Refrigerant boiling in this line, 200 a year, cools a stainless chamber liner from outside, inside 40 mm of foam. From the middle of the chamber floor's front edge, the liner is 462 mm wide outside and 251 mm deep, with a front wall that is upright for 100 mm and then leans 45 mm forward by a height of 277 mm; fittings pierce the left wall at heights of 67, 68, 150, 180, 270 and 282 mm, and the back wall is taken up by other openings. The line joins two copper tubes of 8 mm outside diameter that come out through the back and end at x −205, y 360, at heights of 58 and 255 mm, and it must hold 20 bar.

I use one continuous copper tube, so no joint is buried in foam. It is 9.52 mm outside with a 0.7 mm wall. Its 8.1 mm bore slips 8 mm over each neighbouring tube for brazing. At 20 bar the wall sees 2 × 8.1 / 1.4 = 12 MPa.

The back is taken, so the tube makes two passes round left side, front and right side, joined by a riser on the right. The side runs lie at heights of 95 and 218 mm, between the fittings on the left. On the front they drop to 24 and 130 mm, which spreads the cold over the wall, and the upper pass follows its lean. The level runs on the sides and front touch the liner, so they can be soldered to it.

Every bend has a 24 mm radius, for one bending tool. At the ends, two bends back to back turn the tube round to meet its neighbours, which point rearward. It takes about 2.8 m of tube.

The model, in CadQuery:

```python
"""Wall coil, with its lower end at the origin.

That end lies at x -205, y 352, z 58 from the middle of the chamber floor's front edge.
The heights below count from a level 760 under that floor.
"""

from math import acos, sin, tan
import cadquery as cq

O = (0, 0, 0)
ROOM_X = 230
KNEE_Z = 860
LIP_Y = -45
LINER = 1
SHELF_X = -185
SHELF_Z = 814
COIL_D = 8
LINE_D = 9.52
PIPE_WALL = 0.7
LAP = 8
LINE_R = 24
STUB_Y = 360
TAIL_Y = 403
EVAP_Y = 228
EVAP_Z = (1015, 1045)
LINK_X = SHELF_X - 20
COIL_Z = SHELF_Z + COIL_D / 2
WALL_X, WALL_Y, LEAN = ROOM_X + LINER + LINE_D / 2, -LINER - LINE_D / 2, LIP_Y / 177
TAIL_ANGLE = acos((-WALL_X - LINK_X) / (2 * LINE_R))
LOW_Z, HIGH_Z = COIL_Z + 2 * LINE_R * sin(TAIL_ANGLE), EVAP_Z[0] - 2 * LINE_R * sin(TAIL_ANGLE)
LOW_PASS, HIGH_PASS = [(WALL_Y, z) for z in (LOW_Z, 784)], [(WALL_Y - 0.17 + LEAN * (z - KNEE_Z), z) for z in (HIGH_Z, 890)]
WALL_COIL = [(LINK_X, STUB_Y - LAP, COIL_Z), (LINK_X, TAIL_Y, COIL_Z), (-WALL_X, TAIL_Y, LOW_Z),
             *[(s * WALL_X, y, z) for s in (-1, 1) for y, z in LOW_PASS[::-s]], (WALL_X, EVAP_Y, LOW_Z), (WALL_X, EVAP_Y, HIGH_Z),
             *[(s * WALL_X, y, z) for s in (1, -1) for y, z in HIGH_PASS[::s]],
             (-WALL_X, TAIL_Y, HIGH_Z), (LINK_X, TAIL_Y, EVAP_Z[0]), (LINK_X, STUB_Y - LAP, EVAP_Z[0])]
path = WALL_COIL
d = LINE_D
wall = PIPE_WALL
bend = LINE_R

points = [cq.Vector(*p) - cq.Vector(*path[0]) for p in path]
line = []
start = points[0]
for a, b, c in zip(points, points[1:], points[2:]):
    into, out = (b - a).normalized(), (c - b).normalized()
    lead = bend * tan(into.getAngle(out) / 2)
    if (b - into * lead - start).Length > 0.01:
        line.append(cq.Edge.makeLine(start, b - into * lead))
    start = b + out * lead
    line.append(cq.Edge.makeTangentArc(b - into * lead, into, start))
line.append(cq.Edge.makeLine(start, points[-1]))

result = (
    cq.Workplane(cq.Plane(origin=O, normal=points[1]))
    .circle(d / 2)
    .circle(d / 2 - wall)
    .sweep(cq.Wire.assembleEdges(line), transition="transformed")
)
```
